- Last gear of a microscope's fine-focus reduction. It turns the hollow shaft of the focus pinion, without any play between them.
- Datum: the shaft's axis and the floor of the gear case.
- Shaft: steel, 7.95 mm, with a flat 3.6 mm from the axis. The flat runs from 0.4 to 2.9 mm above the floor, and the full round below it forms a step.
- Driving gear: 14 straight teeth, module 0.4, 20° pressure angle, profile shift +0.3. Its axis is 12.6 mm away and its teeth reach from 0.2 to 6.9 mm above the floor. The reduction here is 3.5 to 1.
- Room: a crossbar passes 3.3 mm above the floor.
- Worst load: 1 N m, when a hand turns the coarse knob against a stop.
- Quantity: 5,000 a year.

A reduction of 3.5 from 14 teeth asks for 49 teeth, with a pitch radius of 9.8 mm. A profile shift of −0.3 answers the driver's +0.3 and keeps the axes 12.6 mm apart.

At a stop one tooth carries 1000 / 9.8 = 102 N. The face is 2.5 mm wide, as long as the shaft's flat, and leaves 0.4 mm to the floor and to the crossbar. With a form factor of 0.35 the tooth sees 102 / (2.5 x 0.4 x 0.35) = 290 MPa. That calls for hardened alloy steel. Metal injection moulding forms such fine teeth without cutting each gear.

The D-shaped bore is broached before hardening, while the steel is soft. At 7.93 mm, with its flat at 3.59 mm, it is slightly smaller than the shaft and is pressed on. So the flat drives without play, and the step below sets the height.

CAD program (FreeCAD, mm):

```python
"""Output gear. Its lower face is at z = 0, which lies 0.4 mm above the floor of the gear case."""

import FreeCAD as App
import Part
from FreeCAD import Vector
from math import acos, cos, degrees, pi, radians, sin, tan

BACKLASH = 0.04
LARGE = (0.4, 49, -0.3)  # module, teeth, shift
LARGE_W = 2.5
PINION_FLAT = 3.6
OUTPUT_BORE = (7.93, PINION_FLAT - 0.01)  # broached, and pressed on the flat with retaining compound, so it has no play


def polar(r, angle, z):
    return Vector(r * cos(radians(angle)), r * sin(radians(angle)), z)


def toothed(gear, z, width, turn=0):
    """An involute gear with a tooth at the angle turn."""
    module, teeth, shift = gear
    pitch, slope = module * teeth / 2, tan(radians(20))
    base, tip, root = pitch * cos(radians(20)), pitch + module * (1 + shift), pitch - module * (1.25 - shift)
    at_base = (pi / 2 + 2 * shift * slope) / teeth - BACKLASH / 2 / pitch + slope - radians(20)
    low = max(base, root)
    middle = (low + tip) / 2

    def flank(r, side, k):
        roll = acos(min(base / r, 1))
        return polar(r, turn + 360 * k / teeth + side * degrees(at_base - tan(roll) + roll), z)

    edges = []
    for k in range(teeth):
        a_root, a_low, a_middle, a_tip = [flank(r, -1, k) for r in (root, low, middle, tip)]
        b_root, b_low, b_middle, b_tip = [flank(r, 1, k) for r in (root, low, middle, tip)]
        edges += [
            Part.LineSegment(a_root, a_low).toShape(),
            Part.Arc(a_low, a_middle, a_tip).toShape(),
            Part.LineSegment(a_tip, b_tip).toShape(),
            Part.Arc(b_tip, b_middle, b_low).toShape(),
            Part.LineSegment(b_low, b_root).toShape(),
            Part.LineSegment(b_root, flank(root, -1, (k + 1) % teeth)).toShape(),
        ]
    return Part.Face(Part.Wire(edges)).extrude(Vector(0, 0, width))


def dee(d, flat, z, length):
    """A hole with a flat at +x."""
    hole = Part.makeCylinder(d / 2, length, Vector(0, 0, z))
    return hole.cut(Part.makeBox(d, 2 * d, length, Vector(flat, -d, z)))


stock = 0

gear = toothed(LARGE, 0, LARGE_W)
gear = gear.cut(dee(OUTPUT_BORE[0] - 2 * stock, OUTPUT_BORE[1] - stock, 0, LARGE_W))

result = gear
Part.show(result)
```
